- Carries a ceramic ferrule that floats on a spring inside an LC connector.
- Datum: the holder's front face at rest, on the axis; x back.
- Ferrule: Ø1.249, 6.4 long, rear edge chamfered 0.2. It must stand out 4.9 mm, repeatably, and never loosen.
- Connector body: a 45° seat that starts at Ø2.2 at x = 0.15 and widens backwards, then a hexagonal channel 2.8 across flats up to x = 2.6. At x = 2.8 a rim with a Ø2.35 opening ends the 1.0 mm travel.
- Spring: bore 1.46, outside 2.1, pressing forward at x = 1.8 with up to 6 N.
- Guide tube: bore 1.0, wall 0.15, starting at x = 2.8 inside the spring. It must stay on.
- A coated fibre of 0.25 mm is glued in from behind.
- The ferrule may need turning in steps to tune its core's offset.
- 1,200,000 a year.

The ferrule's projection decides how the glass meets, so the holder is metal: brass turned from hexagon bar and nickel plated. The bar's own flats, 2.6 mm across, fit the channel with 0.1 mm a side, stop rotation and give six tuning positions.

Cone and socket are cut in one chucking, so ferrule and seat share an axis. The socket is reamed to 1.237 mm, a 0.012 mm press fit, with a lead-in at its mouth. The ferrule is pressed down on a flat floor at 1.5 mm, which sets the 4.9 mm projection without a gauge.

Behind the hexagon, a 1.4 mm spigot centres the spring. The 1.0 mm tail has a 1.1 mm barb that stretches the guide tube. The tube swells to about 1.4 mm there and still clears the spring. A 0.6 mm bore passes fibre and epoxy.

CAD program (CadQuery, mm):

```python
"""Ferrule holder."""

import math
import cadquery as cq

FERRULE_D = 1.249
FERRULE_L = 6.4
FERRULE_OUT = 4.9
HEX_AF, HEX_L, CONE_D = 2.6, 1.8, 1.9
SOCKET_D, SOCKET_L, SOCKET_MOUTH, LEAD_ANGLE = FERRULE_D - 0.012, 1.35, 1.4, 30  # a press fit
STEP_D, STOP_X, FIBRE_BORE = 1.191, FERRULE_L - FERRULE_OUT, 0.6  # a drill of 3/64 inch runs on to the ferrule's seat
TUBE_D = 1.3
TUBE_WALL = 0.15
SPIGOT_D, SPIGOT_L, TAIL_D, TAIL_L = 1.4, 1.0, TUBE_D - 2 * TUBE_WALL, 2.2
TAIL_BARB_D, TAIL_BARB_L, TAIL_END_D, TAIL_LEAD = 1.1, 1.0, 0.9, 0.4


def turned(*points):
    """A round solid from its half section, as (x, diameter)."""
    return (
        cq.Workplane("XY")
        .polyline([(x, d / 2) for x, d in points])
        .close()
        .revolve(360, (0, 0, 0), (1, 0, 0))
    )


def coned_hexagon(flats, length):
    """A hexagon with a 45 degree cone in front."""
    return (
        cq.Workplane("YZ")
        .polygon(6, flats / math.cos(math.radians(30)))
        .extrude(length)
        .intersect(turned((0, 0), (length, 0), (length, CONE_D + 2 * length), (0, CONE_D)))
    )


# Cone and hexagon, a spigot for the spring and a barbed tail for the guide tube
step = HEX_L + SPIGOT_L
end = step + TAIL_L
tail = turned((HEX_L, 0), (end, 0), (end, TAIL_END_D), (end - TAIL_LEAD, TAIL_BARB_D), (end - TAIL_BARB_L, TAIL_BARB_D),
              (end - TAIL_BARB_L, TAIL_D), (step, TAIL_D), (step, SPIGOT_D), (HEX_L, SPIGOT_D))

# The ferrule is pressed down on the socket's flat floor, which sets how far it stands out
lead_in = (SOCKET_MOUTH - SOCKET_D) / 2 / math.tan(math.radians(LEAD_ANGLE))
bore = turned((0, 0), (0, SOCKET_MOUTH), (lead_in, SOCKET_D), (SOCKET_L, SOCKET_D), (SOCKET_L, STEP_D),
              (STOP_X, STEP_D), (STOP_X, FIBRE_BORE), (end, FIBRE_BORE), (end, 0))

result = coned_hexagon(HEX_AF, HEX_L).union(tail).cut(bore)
```
